Link between a robot's upper arm and forearm. It swings on joint J3 and carries the forearm's roll joint, J4. Datum: J3 axis at mid-width; x toward the forearm, z up, mm.

- Upper arm's cheeks: 124 apart.
- Far side: J3 reducer output, face at y 57.5, 76 across, twelve M4 on a 57 circle.
- Near side: bearing 80 × 100 × 10 and seal 80 × 100 × 7.
- J4 axis: z 40. Reducer seat at x 110, body 74, twelve M3 on an 84 circle; seal 85 × 100 × 6; forearm from x 131.
- J4 motor: face at x 54, centre z −5, pilot 50, four M5 on a 70 circle, fitted from behind; an oil seal on its shaft.
- Its gears run in 50 mL of grease; a 19 cable sleeve with a 28 × 5 seal passes through on J4.
- Accessories: two M6, 30 apart, on top.
- Back: cap 98 × 106 on a gasket, four M3.
- Inside, on the web at the J3 output: cable bracket on two M4, 19 apart; two M5 for earth wires.
- Mastering: a 5 mm pin sets J3 in a hole at x 57, z 54 on the far side, and J4 in a groove in the nose's face.
- Peaks: J3 178 N m, J4 73 N m.
- Splash; 400 yearly.

Two joints cross here, with a motor, wires and a grease bath between them. A hollow casting holds all of it in one piece: A356, sand cast on its side round one core, with walls of about 6 mm round the barrel and 10 mm round the large gear. The chin is heavier: ahead of the pinion it is solid, about 30 mm deep. The foundry must set a chill or a feeder there, or shrinkage pores may let grease out.

An 8 mm bulkhead splits the inside. Behind it is the dry room for motor and wires, in front the gear room. The motor's pilot bore and the cable sleeve's seal both sit in it, with 6 mm of metal between them. An O-ring seat round the pilot keeps the grease in. The two upper motor screws come out in the gear room, outside the ring, so threadlocker must seal their threads. The nose is round about J4, with a chin below for the pinion.

The barrel is 120 mm wide, 2 mm clear of each cheek. The J3 output screws pass through a 10 mm web and carry 178 / (0.0285 × 12) = 520 N each. The back is open, 81 × 90 mm, so the 60 mm motor goes in last.

CAD program (build123d, mm):

```python
"""Elbow."""

import math
from collections import namedtuple
from functools import cache
from build123d import *

ELBOW_OFFSET = 40  # J3 to the J4 line
DRAFT = math.tan(math.radians(1.2))  # all links part at y = 0
STOCK = 3  # on machined faces of castings
O_RING_CORD = 1.5
N7 = 0.02
LEAD = 0.5  # lead-in chamfers
ZERO_PIN = 5
ZERO_DEPTH = 8
Servo = namedtuple("Servo", "watts torque frame length flange pcd screw pilot pilot_h shaft shaft_l key key_l grams")
SERVO_200 = Servo(200, 0.64, 60, 92, 7, 70, 5, 50, 3, 14, 30, 5, 25, 1200)  # J4


class Reducer(namedtuple("Reducer", "size od flange pcd count screw body depth out_z length bore shaft out_d out_pcd out_count out_screw in_d in_pcd in_screw grams")):
    @property
    def in_z(self):
        return self.out_z + 1 - self.length


SIZE_25 = Reducer(25, 115, 9, 102, 12, 4, 90, 27.5, 21, 55.5, 29, 35, 76, 57, 12, 4, 42, 35.5, 3, (1428, 420, 190))  # J3
SIZE_20 = Reducer(20, 95, 8, 84, 12, 3, 74, 25.5, 19, 51.5, 21, 26, 62, 46, 8, 4, 34, 27.5, 3, (938, 276, 120))  # J4 and J5
OUT_PILOT = 2.5  # how deep an output sits in its link
PINION_TEETH, GEAR_TEETH, SPUR_MODULE = 34, 56, 1  # J4
J3_FACE = 57.5  # the reducer's output
J3_BEARING, J3_SEAL = (80, 100, 10), (80, 100, 7)
BARREL_R, ELBOW_HALF, NOSE_R, ELBOW_WALL = 60, 60, 58, 5.5
ELBOW_REAR, NOSE_REAR, NOSE_FACE = -61, 44, 130
CHIN_ROWS = ((NOSE_REAR, -7, 46), (74, 1, 46), (104, 17, 49), (NOSE_FACE + STOCK, 35.5, 55))  # x, height and radius of the chin
KEEL_ROWS = ((ELBOW_REAR - STOCK, 49, -53, 53, 22), (0, 51, -55, 56, 24), (45, 47, -49, 60, 26), (72, 36, -36, 62, 28))  # x, half width, bottom, top, corner
KEEL_CROWN = 280
J4_SEAT, J4_MOTOR_X, BULKHEAD_T = 110, 54, 8
J4_MOTOR_Z = ELBOW_OFFSET - SPUR_MODULE * (PINION_TEETH + GEAR_TEETH) / 2
J4_SEAL, SLEEVE_SEAL = (85, 100, 6), (19, 28, 5)
ELBOW_FLOOR = 47.5  # under the J3 output screws
PAD_X, PAD_Z = 80, 101  # accessory pad
J3_ZERO_AT = (57, 54)
TIE_SPAN = 19  # between the two screws of a tie bracket
ELBOW_TIE_Z = 32.5


def facing(way, x=0, y=0, z=0):
    """The plane through a point that looks along way."""
    normal = [(way[0] + "1" if axis == way[1] else 0) for axis in "XYZ"]
    return Plane((x, y, z), x_dir=(0, 1, 0) if way[1] == "X" else (1, 0, 0), z_dir=tuple(map(int, normal)))


def radial(radius, degrees, centre=(0, 0)):
    return centre[0] + radius * math.cos(math.radians(degrees)), centre[1] + radius * math.sin(math.radians(degrees))


def bolt_circle(pcd, count, start=0):
    return tuple(radial(pcd / 2, start + 360 * k / count) for k in range(count))


def grid(xs, ys):
    return tuple((x, y) for x in xs for y in ys)


def oblong(x0, x1, y0, y1, r):
    """The hubs of a rectangle with round corners."""
    return ((x1 - r, y0 + r, r, 0), (x1 - r, y1 - r, r, 0), (x0 + r, y1 - r, r, 0), (x0 + r, y0 + r, r, 0))


def outline(hubs, inset=0):
    """A tangent outline, anticlockwise round hubs (x, y, radius, flank). flank is the radius of the arc to the next hub: 0 straight, negative hollow."""
    flanks = []
    for (x0, y0, r0, flank), (x1, y1, r1, _) in zip(hubs, hubs[1:] + hubs[:1]):
        a, b = Vector(x0, y0), Vector(x1, y1)
        span, along = (b - a).length, (b - a).normalized()
        out = Vector(along.Y, -along.X)
        if flank:
            run = (span ** 2 + (flank - r0) ** 2 - (flank - r1) ** 2) / (2 * span)
            centre = a + along * run - out * math.copysign(math.sqrt((flank - r0) ** 2 - run ** 2), flank * (flank - r0) * (flank - r1))
            n0, n1 = (a - centre) / (flank - r0), (b - centre) / (flank - r1)
        else:
            n0 = n1 = along * ((r0 - r1) / span) + out * math.sqrt(1 - ((r0 - r1) / span) ** 2)
        flanks.append((a + n0 * (r0 - inset), n0, b + n1 * (r1 - inset), n1, flank))
    edges = []
    for (start, n0, end, n1, flank), following in zip(flanks, flanks[1:] + flanks[:1]):
        edges.append(Edge.make_tangent_arc(start, (-n0.Y, n0.X), end) if flank else Edge.make_line(start, end))
        edges.append(Edge.make_tangent_arc(end, (-n1.Y, n1.X), following[0]))
    return Wire(edges)


def cornered(points):
    """The edges of an open line through points (x, y) or (x, y, corner radius)."""
    spots, edges = [Vector(*p[:2]) for p in points], []
    at = spots[0]
    for before, here, after, point in zip(spots, spots[1:], spots[2:], points[1:]):
        come, go = (here - before).normalized(), (after - here).normalized()
        back = point[2] * math.tan(math.radians(come.get_angle(go)) / 2) if len(point) > 2 else 0
        edges.append(Edge.make_line(at, here - come * back))
        if back:
            edges.append(Edge.make_tangent_arc(here - come * back, come, here + go * back))
        at = here + go * back
    return edges + [Edge.make_line(at, spots[-1])]


def swept(hubs, flank, plane=Plane.XZ):
    """A solid whose flank, points (inset, height[, corner radius]), runs round an outline."""
    faces = [Face(outline(hubs, inset)).moved(Pos(0, 0, height)) for inset, height in (flank[0], flank[-1])]
    for edge in outline(hubs).edges():
        ahead = edge % 0
        across = Plane(edge @ 0, x_dir=(-ahead.Y, ahead.X, 0), z_dir=ahead)
        for stroke in cornered(flank):
            if edge.geom_type == GeomType.LINE:
                faces.append(Face.extrude(across * stroke, edge @ 1 - edge @ 0))
            else:
                faces.append(Face.revolve(across * stroke, math.degrees(edge.length / edge.radius), Axis(edge.arc_center, (edge @ 0 - edge.arc_center).cross(ahead))))
    return plane * Solid(Shell(faces)).fix()


def drafted(hubs, half, edge=0, inset=0):
    """A side outline (x, z) made solid to both sides of the parting, with draft and an edge radius."""
    if not edge:
        return swept(hubs, ((inset, -half), (inset - DRAFT * half, 0), (inset, half)))
    return swept(hubs, ((inset + edge + 0.5, -half), (inset, -half, edge), (inset - DRAFT * half, 0), (inset, half, edge), (inset + edge + 0.5, half)))


def prism(hubs, low, high, edge=0, plane=Plane.XZ, inset=0):
    """An outline made solid between two heights, with an edge radius at both ends."""
    if not edge:
        return swept(hubs, ((inset, low), (inset, high)), plane)
    return swept(hubs, ((inset + edge + 0.5, low), (inset, low, edge), (inset, high, edge), (inset + edge + 0.5, high)), plane)


def half_section(points):
    """The face to revolve about z, from points (radius, z[, corner radius])."""
    return Plane.XZ * Face(Wire(cornered((*points, points[0]))))


def turned(points, plane=Plane.XY):
    return plane * Solid.revolve(half_section(points), 360, Axis.Z)


def blended(one, other, radius, cut=False):
    """Two bodies joined, or one cut by the other, with a fillet along their seam."""
    whole = (one.cut(other) if cut else one.fuse(other)).solid()
    skins = one.shell(), other.shell()
    return whole.fillet(radius, [e for e in whole.edges() if all(skin.distance_to(e @ 0.5) < 1e-3 for skin in skins)]).solid()


def rod(d, way, level, length, at=(0, 0)):
    """A cylinder that starts at level and runs along way."""
    return Solid.make_cylinder(d / 2, length, Site(way, level, (at,)).plane)


PITCH = {3: 0.5, 4: 0.7, 5: 0.8, 6: 1, 8: 1.25, 10: 1.5, 12: 1.75, 16: 2}
TAP_DRILL = {3: 2.5, 4: 3.3, 5: 4.2, 6: 5, 8: 6.8, 10: 8.5, 12: 10.2, 16: 14}
CLEAR = {3: 3.4, 4: 4.5, 5: 5.5, 6: 6.6, 8: 9, 10: 11, 12: 13.5, 16: 18}


class Site(namedtuple("Site", "way level points", defaults=(((0, 0),),))):
    """Places on a face that looks along way. Points are (y, z), (x, z) or (x, y)."""

    @property
    def planes(self):
        axis = "XYZ".index(self.way[1])
        return [facing(self.way, *p[:axis], self.level, *p[axis:]) for p in self.points]

    @property
    def plane(self):
        return self.planes[0]

    def raised(self, by):
        return self._replace(level=self.level + by * int(self.way[0] + "1"))

    def only(self, *which):
        return self._replace(points=tuple(self.points[k] for k in which))

    def without(self, *which):
        return self.only(*(k for k in range(len(self.points)) if k not in which))


class Tapped(namedtuple("Tapped", "site m depth through", defaults=(0,))):
    """Threads of that depth: blind, or drilled through a wall of the thickness given."""

    @property
    def drilled(self):
        return self.through + 3.6 * PITCH[self.m] if self.through else self.depth + 3 * PITCH[self.m]

    def tools(self):
        core = TAP_DRILL[self.m] / 2
        thread = self.depth + 2 * PITCH[self.m] * (self.depth == self.through)
        return [turned(((0, 0), (self.m / 2, 0), (self.m / 2, -thread), (core, -thread), (core, -self.drilled), (0, -self.drilled - 0.364 * core)), p) for p in self.site.planes]


class Drilled(namedtuple("Drilled", "site d depth")):
    """Through holes."""

    def tools(self):
        return [Solid.make_cylinder(self.d / 2, self.depth, p.offset(-self.depth)) for p in self.site.planes]


class Bored(namedtuple("Bored", "site d depth lead", defaults=(0,))):
    """A flat-bottomed bore, with a lead-in chamfer if something fits in it."""

    def tools(self):
        r = self.d / 2
        mouth = ((r + self.lead, 0), (r, -self.lead)) if self.lead else ((r, 0),)
        return [turned(((0, 0), *mouth, (r, -self.depth), (0, -self.depth)), p) for p in self.site.planes]


class Milled(namedtuple("Milled", "way level box height", defaults=(7,))):
    """A face or pocket: all that stands up to height above level inside box (u0, u1, v0, v1, corner radius) is milled away."""

    def tools(self):
        u0, u1, v0, v1, r = self.box
        middle = Site(self.way, self.level, (((u0 + u1) / 2, (v0 + v1) / 2),))
        return [prism(oblong((u0 - u1) / 2, (u1 - u0) / 2, (v0 - v1) / 2, (v1 - v0) / 2, r), 0, self.height, plane=middle.plane)]


class Notched(namedtuple("Notched", "site toward depth length", defaults=(ZERO_DEPTH, 12))):
    """A groove for the mastering pin: round at the site, it runs out toward that angle of the site's plane."""

    def tools(self):
        return [prism(((0, 0, ZERO_PIN / 2, 0), (*radial(self.length, self.toward), ZERO_PIN / 2, 0)), -self.depth, 0, plane=self.site.plane)]


def machine(*features):
    """Cuts features from the part that is being built."""
    add([tool for feature in features for tool in feature.tools()], mode=Mode.SUBTRACT)


def flange_threads(reducer, way, level, depth, through=0, at=(0, 0)):
    """The threads for a reducer's flange screws."""
    return Tapped(Site(way, level, tuple((at[0] + u, at[1] + v) for u, v in bolt_circle(reducer.pcd, reducer.count, 15))), reducer.screw, depth, through)


def output_holes(reducer, way, level, depth):
    """The holes for the screws that go into a reducer's output."""
    return Drilled(Site(way, level, bolt_circle(reducer.out_pcd, reducer.out_count)), CLEAR[reducer.out_screw], depth)


def either_way(span):
    return -span / 2, span / 2


def both_sides(level, points=((0, 0),)):
    return Site("-Y", -level, points), Site("+Y", level, points)


J4_AT, J4_MOTOR_AT = (0, ELBOW_OFFSET), (0, J4_MOTOR_Z)
ELBOW_WINDOW = (-40.5, 40.5, -45, 45, 15)
ELBOW_CAP_SCREWS = grid((-45.25, 45.25), (-28, 28))
ELBOW_BACK = Milled("-X", ELBOW_REAR, (-62, 62, -62, 62, 5))
ELBOW_CAP_THREADS = Tapped(Site("-X", ELBOW_REAR, ELBOW_CAP_SCREWS), 3, 8)
ELBOW_MOTOR_FACE = Milled("-X", J4_MOTOR_X, (-31, 31, J4_MOTOR_Z - 31, J4_MOTOR_Z + 31, 5.5), 4)
ELBOW_O_RING_SEAT = Bored(Site("-X", J4_MOTOR_X, (J4_MOTOR_AT,)), SERVO_200.pilot + 4, 0.8 * O_RING_CORD)  # keeps the grease in the gear room
ELBOW_MOTOR_PILOT = Bored(ELBOW_O_RING_SEAT.site.raised(-ELBOW_O_RING_SEAT.depth), SERVO_200.pilot, BULKHEAD_T - ELBOW_O_RING_SEAT.depth, 0.3)
ELBOW_MOTOR_THREADS = Tapped(Site("-X", J4_MOTOR_X, tuple(radial(SERVO_200.pcd / 2, 45 + 90 * k, J4_MOTOR_AT) for k in range(4))), 5, BULKHEAD_T, BULKHEAD_T)
ELBOW_NOSE_FACE = Milled("+X", NOSE_FACE, (-64, 64, -28, 104, 5))
ELBOW_SEAL_BORE = Bored(Site("+X", NOSE_FACE, (J4_AT,)), J4_SEAL[1], J4_SEAL[2], LEAD)
ELBOW_J4_SEAT = Bored(Site("+X", NOSE_FACE - J4_SEAL[2], (J4_AT,)), 97, NOSE_FACE - J4_SEAL[2] - J4_SEAT)
ELBOW_J4_BORE = Bored(Site("+X", J4_SEAT, (J4_AT,)), SIZE_20.body, 12, LEAD)
ELBOW_J4_THREADS = flange_threads(SIZE_20, "+X", J4_SEAT, 9, at=J4_AT)
ELBOW_SLEEVE_SEAL = Bored(Site("+X", J4_MOTOR_X + BULKHEAD_T, (J4_AT,)), SLEEVE_SEAL[1], SLEEVE_SEAL[2], LEAD)
ELBOW_SLEEVE_HOLE = Drilled(Site("+X", J4_MOTOR_X + BULKHEAD_T, (J4_AT,)), 21, 2 * BULKHEAD_T)
ELBOW_SIDES = [Milled(way, level, (-66, 66, -66, 66, 5)) for way, level, _ in both_sides(ELBOW_HALF)]
ELBOW_BEARING_BORE = Bored(Site("-Y", -ELBOW_HALF), J3_BEARING[1] - N7, J3_BEARING[2] + J3_SEAL[2] + 0.5, LEAD)
ELBOW_SCREW_SEAT = Bored(Site("-Y", ELBOW_FLOOR - 7), 87, 7)
ELBOW_PILOT = Bored(Site("+Y", ELBOW_HALF), SIZE_25.out_d, OUT_PILOT, LEAD)
ELBOW_SHAFT_RELIEF = Bored(Site("+Y", J3_FACE), SIZE_25.shaft + 3, 2.5)
ELBOW_J3_HOLES = output_holes(SIZE_25, "+Y", J3_FACE, 17)
ELBOW_TIE_THREADS = Tapped(Site("+Y", J3_FACE, grid(either_way(TIE_SPAN), (ELBOW_TIE_Z,))), 4, J3_FACE - ELBOW_FLOOR, J3_FACE - ELBOW_FLOOR)
ELBOW_WEB = J3_FACE - ELBOW_SHAFT_RELIEF.depth - ELBOW_FLOOR
ELBOW_EARTH_THREADS = Tapped(Site("+Y", ELBOW_FLOOR + ELBOW_WEB, grid((0,), (-7.5, 7.5))), 5, ELBOW_WEB, ELBOW_WEB)
ELBOW_ZERO_HOLE = Bored(Site("+Y", ELBOW_HALF, (J3_ZERO_AT,)), ZERO_PIN, ZERO_DEPTH)
ELBOW_NOTCH = Notched(Site("+X", NOSE_FACE, ((NOSE_R - 1.5, ELBOW_OFFSET),)), 0)
ELBOW_PAD = Milled("+Z", PAD_Z, (PAD_X - 30, PAD_X + 30, -16, 16, 5))
ELBOW_PAD_THREADS = Tapped(Site("+Z", PAD_Z, grid((PAD_X - 15, PAD_X + 15), (0,))), 6, 11)
ELBOW_GREASE_SEATS = Bored(Site("+Y", NOSE_R + 1, grid((72, 89), (ELBOW_OFFSET,))), 13, 4)  # inlet and vent
ELBOW_GREASE_THREADS = Tapped(ELBOW_GREASE_SEATS.site.raised(-ELBOW_GREASE_SEATS.depth), 6, 7, 7)


def elbow_nose():
    """Round about J4, with a chin for the pinion that fades out toward the forearm."""
    nose = Solid.make_loft([Plane.YZ.offset(x) * outline(((*J4_AT, NOSE_R, 300), (0, z, r, 300))) for x, z, r in CHIN_ROWS])
    nose = (nose & rod(1000, "+Z", -100, 250, (NOSE_REAR + 500.2, 0))).solid()  # crowned behind, for draft
    return nose.fillet(14, nose.faces().sort_by(Axis.X)[0].edges())


@cache
def elbow_skin():
    half = ELBOW_HALF + STOCK
    keel = Solid.make_loft([Plane.YZ.offset(x) * outline(tuple((*hub[:3], KEEL_CROWN * (k % 2)) for k, hub in enumerate(oblong(-y, y, low, high, r)))) for x, y, low, high, r in KEEL_ROWS])
    with BuildPart() as skin:
        add(blended(elbow_nose(), keel, 8))
        add(turned(((0, -half), (BARREL_R - 1.5, -half), (BARREL_R, 0), (BARREL_R - 1.5, half), (0, half)), Plane.XZ.rotated((0, 180, 0))))
        add(drafted(oblong(PAD_X - 24, PAD_X + 24, 85, PAD_Z + STOCK, 4), 9, 2))
        add(Solid.make_cone(7.5, 6, 20, facing("+Y", J3_ZERO_AT[0], half - 20, J3_ZERO_AT[1])))
    return skin.solid()


@cache
def elbow_room():
    with BuildPart() as room:
        add(rod(2 * (BARREL_R - ELBOW_WALL - 1), "+Y", -38, 80) - Solid.make_box(20, 100, 100, Plane((J4_MOTOR_X - STOCK, -50, -50))))
        add(prism(oblong(-20, J4_MOTOR_X - STOCK, -38, 51, 5), -37, 37, 4))
        add(prism(oblong(*ELBOW_WINDOW), ELBOW_REAR - 6, 0, plane=Plane.YZ))
        add(rod(J3_BEARING[1] - 2 * STOCK, "-Y", -30, ELBOW_HALF - 26))
        add(rod(SERVO_200.pilot - 2 * STOCK, "+X", 45, 43, J4_MOTOR_AT))  # room of the pinion
        front = J4_MOTOR_X + BULKHEAD_T
        gear_room = turned(((0, front), (48, front, 5), (48, J4_SEAT - 12, 4), (34, J4_SEAT - 12), (34, J4_SEAT + STOCK), (46, J4_SEAT + STOCK), (46, NOSE_FACE + 4), (0, NOSE_FACE + 4)), facing("+X", z=ELBOW_OFFSET))
        add(gear_room - prism(oblong(50, 105, 83, 100, 4), -8, 8, 3))
    return room.solid()


with BuildPart() as elbow:
    add(elbow_skin())
    add(elbow_room(), mode=Mode.SUBTRACT)
    machine(*ELBOW_SIDES, ELBOW_BEARING_BORE, ELBOW_SCREW_SEAT, ELBOW_PILOT, ELBOW_SHAFT_RELIEF, ELBOW_J3_HOLES, ELBOW_GREASE_SEATS, ELBOW_GREASE_THREADS)
    machine(ELBOW_BACK, ELBOW_CAP_THREADS, ELBOW_MOTOR_FACE, ELBOW_O_RING_SEAT, ELBOW_MOTOR_PILOT, ELBOW_MOTOR_THREADS)
    machine(ELBOW_NOSE_FACE, ELBOW_SEAL_BORE, ELBOW_J4_SEAT, ELBOW_J4_BORE, ELBOW_J4_THREADS, ELBOW_SLEEVE_SEAL, ELBOW_SLEEVE_HOLE)
    machine(ELBOW_TIE_THREADS, ELBOW_EARTH_THREADS, ELBOW_ZERO_HOLE, ELBOW_NOTCH)
    machine(ELBOW_PAD, ELBOW_PAD_THREADS)

result = elbow.part
```
